Cords hang sideways from their ports, and this boot has to spread the bend where the 2.4 mm sheathed cable leaves the plug, at -20 to 70 °C. Its mouth meets the flat rear face of a block 5.2 mm wide and 5.4 mm high; from that face a crimp runs from 0.5 to 5.5 mm, 3.25 mm across the flats of its hexagon and 3.6 mm across its corners and its round rear end, followed by a neck with a 3.4 mm bead from 7.5 to 8.5 mm. Neighbouring plugs stand 6.25 mm apart, the boot must go on last from the cable side and stay there by itself, and 600,000 a year are wanted.

An elastic piece can hold itself on the crimp, so I mould the boot in TPE. Its 3.2 mm bore is stretched by up to 12.5% over the crimp and by 6% over the bead. The mouth opens to 3.9 mm to find the crimp.

Outside, it starts at the block's 5.2 mm and tapers to 3.7 mm over 24 mm, so it grows softer toward the tail. Stretched over the crimp it swells to about 5.4 mm, which leaves 0.8 mm to the next plug. The bore narrows to 2.45 mm at the tail's end and just clears the cable.

Four pairs of slots, 0.5 mm wide at a pitch of 1.6 mm, soften the tail further. Each pair leaves two webs 1.4 mm wide, one on each side of the bore, and is turned by 90° from the last, so the tail can bend up, down or sideways. All of them open toward the two mould halves and need no slides. The core pin draws out of the mouth.

The model, in CadQuery:

```python
"""Boot."""

import cadquery as cq

BOOT_L, BOOT_D, BOOT_WAIST_X, BOOT_WAIST_D, BOOT_END_D = 24.0, 5.2, 13.0, 4.8, 3.7
BOOT_MOUTH, BOOT_BORE, BOOT_GRIP_L, BOOT_END_BORE, LEAD_IN = 3.9, 3.2, 9.0, 2.45, 0.3
SLOT_X, SLOT_PITCH, SLOT_W, SLOT_WEB, SLOTS = 15.6, 1.6, 0.5, 1.4, 4


def turned(*points):
    """An outline of (x, diameter) points, revolved about the plug's axis."""
    outline = [(x, d / 2) for x, d in points]
    return cq.Workplane("XY").polyline(outline).close().revolve(360, (0, 0, 0), (1, 0, 0))


def boot_bore():
    return turned((0, 0), (0, BOOT_MOUTH), (2 * LEAD_IN, BOOT_BORE), (BOOT_GRIP_L, BOOT_BORE), (BOOT_L, BOOT_END_BORE), (BOOT_L, 0))


boot = (
    cq.Workplane("XY")
    .moveTo(0, BOOT_D / 2)
    .threePointArc((BOOT_WAIST_X, BOOT_WAIST_D / 2), (BOOT_L, BOOT_END_D / 2))
    .lineTo(BOOT_L, 0)
    .lineTo(0, 0)
    .close()
    .revolve(360, (0, 0, 0), (1, 0, 0))
    .cut(boot_bore())
)

# Pairs of flex slots, each a quarter turn from the last
web = cq.Workplane("YZ").rect(2 * BOOT_D, SLOT_WEB).extrude(SLOT_W)
slots = cq.Workplane("YZ").circle(BOOT_D / 2).extrude(SLOT_W).cut(web)
for k in range(SLOTS):
    boot = boot.cut(
        slots.rotate((0, 0, 0), (1, 0, 0), 90 * k).translate((SLOT_X + k * SLOT_PITCH, 0, 0))
    )

result = boot
```
